A satellite antenna stands inside a hollow plastic mast above a drone's fuselage, and both need a firm base across it. The base rests on a flat seat, 220 mm across the fuselage and 49 mm along it. Two M5 threads lie in a frame at x ±30 mm from the seat's centre, 15 mm below its top.

The mast's foot is 90 mm long and slips over a part 50 mm wide. An M3 screw holds it on each side, at x 34 on the side away from the fuselage's middle and x −34 on the other, 15.5 mm above the seat and 9.5 mm below the foot's roof. The antenna's cable comes up through the seat, 14 mm off centre toward the fuselage's middle. It meets the antenna's 8 mm neck, which reaches 6 mm down into the base at its centre. Someone may bump the mast's top, about 100 mm above the base, with 100 N. The yearly number is 120, and it rains.

The mast's foot fixes the width at 50 mm and the height at 25 mm, the cable wants a hollow part, and a bump wants stiffness. A stock 50 x 25 x 3 mm box tube in 6061-T6 gives all three. It is sawn to 222 mm, which covers the whole seat, and drilled.

The two M5 screws clamp only the lower wall, so the tube isn't squeezed. Their heads go in through 11 mm holes in the top, which the mast's foot then covers. A 100 N bump about 123 mm above the seat makes 12 N m. Over half the width, 25 mm, that is about 250 N in each M5 screw, which is little.

The cable enters by a 10 mm hole in the lower wall, sized for a grommet, and meets the antenna's neck, which comes down through an 11 mm hole in the middle of the top. The 3 mm walls are thick enough to take the mast's M3 threads directly.

The model, in build123d:

```python
"""Mast beam. The origin is the tube's centre, 12.5 mm above the seat; y points away from the fuselage's middle."""

from build123d import *

BEAM_L = 222
BEAM_W = 50
BEAM_H = 25
BEAM_WALL = 3
BEAM_SCREW_X = 30
GROMMET_HOLE = 10
COAX_Y = -14
MAST_SCREW_X = 34
CLEAR = {3: 3.4, 4: 4.5, 5: 5.5, 6: 6.6, 8: 8.4, 10: 10.5}
LOW = (Align.CENTER, Align.CENTER, Align.MIN)
CUT, SIDES = Mode.SUBTRACT, (1, -1)
Y = Vector(0, 1, 0)
Z = Vector(0, 0, 1)


def aim(at, way, x=None):
    """A place whose z points along way."""
    return Plane(origin=at, z_dir=way, x_dir=x).location


def bosses(points, way, d, length, mode=Mode.ADD):
    with Locations(*[aim(p, way) for p in points]):
        Cylinder(d / 2, length, align=LOW, mode=mode)


def holes(points, way, d, depth):
    bosses(points, way, d, depth, CUT)


with BuildPart() as beam:
    Box(BEAM_L, BEAM_W, BEAM_H)
    Box(BEAM_L, BEAM_W - 2 * BEAM_WALL, BEAM_H - 2 * BEAM_WALL, mode=CUT)
    holes([(s * BEAM_SCREW_X, 0, BEAM_H / 2) for s in SIDES] + [(0, 0, BEAM_H / 2)], -Z, 11, BEAM_WALL)  # driver and the antenna's neck
    holes([(s * BEAM_SCREW_X, 0, -BEAM_H / 2) for s in SIDES], Z, CLEAR[5], BEAM_WALL)
    holes([(0, COAX_Y, -BEAM_H / 2)], Z, GROMMET_HOLE, BEAM_WALL)
    for s in SIDES:
        holes([(s * MAST_SCREW_X, s * BEAM_W / 2, 3)], -Y * s, 3, BEAM_WALL)

result = beam.part
```
